- Second bearing pin of a robot's wrist, opposite the drive. Two motor cables, Ø7 and Ø6, pass through it into the wrist, which turns ±120°.
- Datum: the fork cheek's outer seat, z = 0; inward is negative.
- Cheek: Ø82 bore, 9.5 mm deep; four M4 threads on Ø91; a Ø103 recess round it.
- Wrist: ball bearing 55 × 80 × 13 from z −25 to −38, its outer ring fixed. A lip seal for a Ø60 shaft lies from −16.5 to −24.5.
- The drive side fixes the wrist along the axis, so this side must let it float by 1 mm each way.
- Radial load up to 1.3 kN.
- The pin goes in from outside, once the wrist is in the fork.
- Grit and mist reach the gap between cheek and wrist. 150 a year.

Everything goes in from outside, so the diameters step down inward: a Ø100 flange 5 mm thick, an Ø81.9 pilot, a Ø60 seal land and a Ø55 journal. One turned piece of C45 gives the seal and the bearing a true surface that wears less than aluminium; it is blackened.

The journal is 0.02 mm under size, and its shoulder stands 1 mm off the bearing. The ring can therefore slide, and the pin doesn't fight the drive side.

The pilot has 0.1 mm of play in the cheek. The pin first finds its place in the wrist's bearing, and then four M4 screws clamp it there.

The bore is Ø40, its mouths chamfered by 1.5 and 2 mm, so the cables have room to move as the wrist turns. The 7.5 mm wall left at the journal is ample: 1.3 kN on 24 mm of overhang bends it with under 3 MPa.

CAD program (build123d, mm):

```python
"""Trunnion."""

import math
from typing import NamedTuple
from build123d import *

X = Vector(1, 0, 0)
Z = Vector(0, 0, 1)
LEAD_IN = 0.6
FIT = 0.02
PITCH = {3: 0.5, 4: 0.7, 5: 0.8, 6: 1, 8: 1.25, 10: 1.5, 12: 1.75}
TAP_DRILL = {3: 2.5, 4: 3.3, 5: 4.2, 6: 5, 8: 6.8, 10: 8.5, 12: 10.2}
CLEARANCE = {3: 3.4, 4: 4.5, 5: 5.5, 6: 6.6, 8: 9, 10: 11, 12: 13.5}
CHEEK_SEAT = 106
J5_SEAL, J5_BEARING_SUNK = (60, 80, 8), 8.5  # keeps grit out of the trunnion's bearing
J5_BEARING, TRUNNION_SPIGOT, TRUNNION_FLANGE, TRUNNION_BORE, TRUNNION_BOLTS = (55, 80, 13), 82, (100, 5), 40, (91, 4, 4)  # 6911
FLOAT = 1  # how far the bearing's inner ring can slide on the journal, each way
WRIST_HALF = 89.5


def frame(origin, z_dir, x_dir=X):
    return Plane(origin=origin, x_dir=x_dir, z_dir=z_dir)


def on(plane, points, z=0):
    return [plane.from_local_coords((x, y, z)) for x, y in points]


def polar(radius, angle):
    return radius * math.cos(math.radians(angle)), radius * math.sin(math.radians(angle))


def bolt_circle(circle, count, thread=None):
    """Holes that straddle the x axis."""
    return [polar(circle / 2, (k + 0.5) * 360 / count) for k in range(count)]


def corners(width, height, at=(0, 0)):
    return [(at[0] + a * width / 2, at[1] + b * height / 2) for a, b in ((-1, -1), (1, -1), (1, 1), (-1, 1))]


def rounded(width, height, radius, at=(0, 0)):
    return [(x, y, radius) for x, y in corners(width - 2 * radius, height - 2 * radius, at)]


def contour(circles, inset=0):
    """The outline that a belt takes round the circles, moved inward by inset."""
    wheels = [(Vector(x, y), r - inset) for x, y, r in circles]
    if len(wheels) == 1:
        return Wire.make_circle(wheels[0][1], Plane(wheels[0][0]))
    spans = list(zip(wheels, wheels[1:] + wheels[:1]))
    normals = [math.degrees(math.atan2((q - p).Y, (q - p).X) - math.acos((r - s) / (q - p).length)) for (p, r), (q, s) in spans]
    edges = []
    for k, ((p, r), (q, s)) in enumerate(spans):
        come, go = normals[k - 1], normals[k]
        sweep = (go - come) % 360 if r > 0 else -((come - go) % 360)
        if 1e-6 < abs(sweep) < 359.999:
            edges.append(Edge.make_three_point_arc(*(p + Vector(polar(r, come + sweep * t)) for t in (0, 0.5, 1))))
        edges.append(Edge.make_line(p + Vector(polar(r, go)), q + Vector(polar(s, go))))
    return Wire(edges)


def lathe(points, plane=Plane.XY):
    """A body of revolution about the plane's z, from (radius, z)."""
    return plane * Solid.revolve(Face(Wire.make_polygon([(r, 0, z) for r, z, *_ in points])), 360, Axis.Z)


def chamfered(points):
    """A turned section (radius, z, chamfer) with its chamfers drawn out."""
    out = []
    for k, (r, z, *size) in enumerate(points):
        if not size:
            out.append((r, z))
            continue
        for other in (points[k - 1], points[(k + 1) % len(points)]):
            step = (Vector(*other[:2]) - Vector(r, z)).normalized() * size[0]
            out.append((r + step.X, z + step.Y))
    return out


class Cut(NamedTuple):
    """One machined feature. axis points out of the work, toward the spindle."""
    kind: str
    name: str
    at: list
    axis: Vector
    size: object
    depth: float
    more: object = None


def drilled(name, at, axis, d, depth):
    return Cut("drill", name, at, axis, d, depth)


def pilot_of(cut):
    """Diameter and full depth of the drill that makes or opens a hole."""
    if cut.kind == "tap":
        return TAP_DRILL[cut.size], cut.depth + 2 * PITCH[cut.size]
    return (round(cut.size - 0.2, 1), cut.depth + 1) if cut.kind == "ream" else (cut.size, cut.depth)


POINT, JIG_POINT = (math.tan(math.radians(90 - angle / 2)) for angle in (140, 118))  # height of a drill's point, by its radius: on the mill and on the drill press


def cutter(cut):
    """The room that a machined feature takes, as solids."""
    if cut.kind == "face":
        return [Solid.extrude(cut.more * Face(contour(rounded(*cut.size))), cut.axis * cut.depth)]
    r = cut.size / 2
    if cut.kind == "notch":
        return [Solid.extrude(frame(cut.at[0], cut.axis, cut.more) * Face(contour([(0, 0, r), (cut.size, 0, r)])), -cut.axis * cut.depth)]
    if cut.kind == "step":
        section = [(r, -cut.depth), (cut.more / 2, -cut.depth), (cut.more / 2, 0), (r, 0)]
    elif cut.kind == "spot":
        section = [(0, 0), (r, 0), (r, cut.depth), (0, cut.depth)]
    elif cut.kind in ("bore", "back"):
        section = [(0, -cut.depth), (r, -cut.depth), (r, 0), (0, 0)]
    elif cut.kind == "entry":
        section = [(0, 0), (r + cut.depth, 0), (r, cut.depth), (0, cut.depth)]
    elif cut.kind == "seat":
        section = [(0, -cut.depth), (r, -cut.depth), (r, -LEAD_IN), (r + LEAD_IN, 0), (0, 0)]
    else:
        d, depth = pilot_of(cut)
        step = [(d / 2, -cut.depth), (r, -cut.depth)] if cut.kind != "drill" else []
        section = [(0, -depth - d / 2 * (cut.more or POINT)), (d / 2, -depth), *step, (r, 0), (0, 0)]
    return [lathe(section, Plane(origin=p, z_dir=cut.axis)) for p in cut.at]


def machine(cuts):
    """Takes the features from the part that is being built."""
    for cut in cuts:
        if cut.kind == "face":
            add(cutter(cut), mode=Mode.SUBTRACT)
    for kinds in (("bore", "seat", "step", "back"), ("spot", "notch", "entry"), ("drill", "ream", "tap")):
        if rooms := [room for cut in cuts if cut.kind in kinds for room in cutter(cut)]:
            add(rooms, mode=Mode.SUBTRACT)


def shaft_r(d):
    return (d - FIT) / 2


BEARING_FACE = WRIST_HALF - J5_BEARING_SUNK - CHEEK_SEAT
TRUNNION_PILOT_R = (TRUNNION_SPIGOT - 0.1) / 2  # free to follow its bearing until the screws are tight
JOURNAL_R, JOURNAL_END = shaft_r(J5_BEARING[0]), BEARING_FACE - J5_BEARING[2] - FLOAT
TRUNNION = [(TRUNNION_BORE / 2, JOURNAL_END, 1.5), (JOURNAL_R, JOURNAL_END, LEAD_IN), (JOURNAL_R, BEARING_FACE + FLOAT),
            (J5_SEAL[0] / 2, BEARING_FACE + FLOAT, LEAD_IN), (J5_SEAL[0] / 2, -8), (TRUNNION_PILOT_R, -8, LEAD_IN), (TRUNNION_PILOT_R, 0), (TRUNNION_FLANGE[0] / 2, 0, 0.4),
            (TRUNNION_FLANGE[0] / 2, TRUNNION_FLANGE[1], 0.4), (TRUNNION_BORE / 2, TRUNNION_FLANGE[1], 2)]
TRUNNION_CUTS = [drilled("screw holes", on(Plane.XY, bolt_circle(*TRUNNION_BOLTS), TRUNNION_FLANGE[1]), Z, CLEARANCE[4], TRUNNION_FLANGE[1] + 0.5)]
section = TRUNNION
cuts = TRUNNION_CUTS

with BuildPart() as piece:
    with BuildSketch(Plane.XZ):
        Polygon(*chamfered(section), align=None)
    revolve(axis=Axis.Z)
    machine(cuts)

result = piece.part
```
